Guard for the front and sides of a small piezo stage, over bending frames and 150 V leads. Datum: centre of the mounting face; x right, y rear, z up.

- Stands on a 40 mm square flange at z 3, and slides on from the front.
- Fixed lugs with outer faces at x ±18.7 have M1.6 threads at y -9.9 and -2.9, z 5.6.
- Must not touch these, which move up to 0.35 mm along each axis:
  - frame at x ±20, y 1 to 9, z 3.3 to 25.3;
  - frame at z 25.3 to 33.3: x ±20 for y -1 to 15, x ±18 forward to y -10;
  - frame at z 34.5 to 42.5: y ±20 for x -15 to 2, y ±12.5 on to x 6;
  - leads to the right of that frame, out to x 10 and up to z 35.5;
  - platform, from z 42.9 up.
- Cable clamps 15.5 mm wide come out at the front, up to z 20.4.
- Mounting screw heads, 4.5 mm across, at x and y ±17.5.
- 300 a year.

The cover needs little strength, so it is 1.2 mm 5052-H32 sheet, laser cut and bent three times. The 1.3 mm inner bend radius exceeds the thickness.

Its front stands at y -15, which leaves 0.25 mm beside the mounting screw heads. The side walls stop 1 mm short of the lower two frames wherever those reach the full 40 mm width. Above z 33.5 everything left of x 2.7 is cut away for the top frame's legs. The right side carries on to z 42.3, 0.6 mm below the platform, and a return closes part of the back. That return begins at x 7, so it passes the top frame's foot as the cover slides on. Below z 36.3 it begins at x 11, to pass the leads.

The front port is 17 mm wide and reaches z 21, leaving 0.75 mm beside the clamps and 0.6 mm above. Four countersinks, 3.6 mm across, take the M1.6 heads flush.

The part in CadQuery (millimetres):

```python
"""Cover."""

import cadquery as cq

SIZE, HEIGHT = 40, 47
EDGE = SIZE / 2
FRAME_T = 8
PAD_Y = 22
MIDDLE_LEG_END = 21
SPACER_T = 1.2
Z_MID = 5
Z_FOOT = 3.3
Y_MID = Z_FOOT + PAD_Y + FRAME_T / 2
X_MID = Y_MID + FRAME_T + SPACER_T
COVER_Y, COVER_T, COVER_R, COVER_TOP = 15, 1.2, 2.5, 42.3
GAP = 1  # round the moving frames
COVER_NOTCH_X, COVER_NOTCH_Z = 2.7, X_MID - FRAME_T / 2 - GAP
RETURN_X = 7  # the rear return closes the back as far as the top frame
RETURN_NOTCH_X, RETURN_NOTCH_Z = 11, 36.3  # passes the leads as the cover slides on
PORT_W, PORT_TOP = 17, 21
FLANGE_T = 3
WALL_TOP = Y_MID - FRAME_T / 2 - GAP
SIDE_YS, SIDE_Z = [-9.9, -2.9], 5.6
SIDE_CLEAR = 2
SIDE_SINK = 3.6
ON_FLOOR = (True, True, False)


def cover_opening():
    """The edge of the side walls round the lower two frames, as (y, z)."""
    z_side, y_side = Z_MID - FRAME_T / 2 - GAP, EDGE - MIDDLE_LEG_END - GAP
    return [(z_side, FLANGE_T), (z_side, WALL_TOP), (y_side, WALL_TOP), (y_side, Y_MID + FRAME_T / 2 + GAP)]


edge = cover_opening()
opening = (
    cq.Workplane("YZ")
    .polyline([*edge, (EDGE, edge[-1][1]), (EDGE, FLANGE_T)])
    .close()
    .extrude(EDGE, both=True)
)
notch = cq.Workplane("XY", origin=(COVER_NOTCH_X - SIZE, 0, COVER_NOTCH_Z)).box(
    SIZE, SIZE, SIZE, centered=(False, True, False)
)
rear = cq.Workplane("XY", origin=(0, COVER_Y, 0))

cover = (
    cq.Workplane("XY", origin=(0, 0, FLANGE_T))
    .rect(SIZE, 2 * COVER_Y)
    .extrude(COVER_TOP - FLANGE_T)
    .edges("|Z")
    .fillet(COVER_R)
    .faces("|Z")
    .shell(-COVER_T)
    .cut(opening)
    .cut(notch)
    .cut(rear.box(2 * RETURN_X, 2 * COVER_R, HEIGHT, centered=ON_FLOOR))
    .cut(rear.box(2 * RETURN_NOTCH_X, 2 * COVER_R, RETURN_NOTCH_Z, centered=ON_FLOOR))
    .cut(cq.Workplane("XY").box(PORT_W, SIZE, PORT_TOP, centered=ON_FLOOR))
)

# The cover's screws.
cover = (
    cover.copyWorkplane(cq.Workplane("YZ", origin=(EDGE, 0, 0)))
    .pushPoints([(y, SIDE_Z) for y in SIDE_YS])
    .cskHole(SIDE_CLEAR, SIDE_SINK, 90, depth=COVER_T)
    .copyWorkplane(cq.Workplane("ZY", origin=(-EDGE, 0, 0)))
    .pushPoints([(SIDE_Z, y) for y in SIDE_YS])
    .cskHole(SIDE_CLEAR, SIDE_SINK, 90, depth=COVER_T)
)

result = cover
```
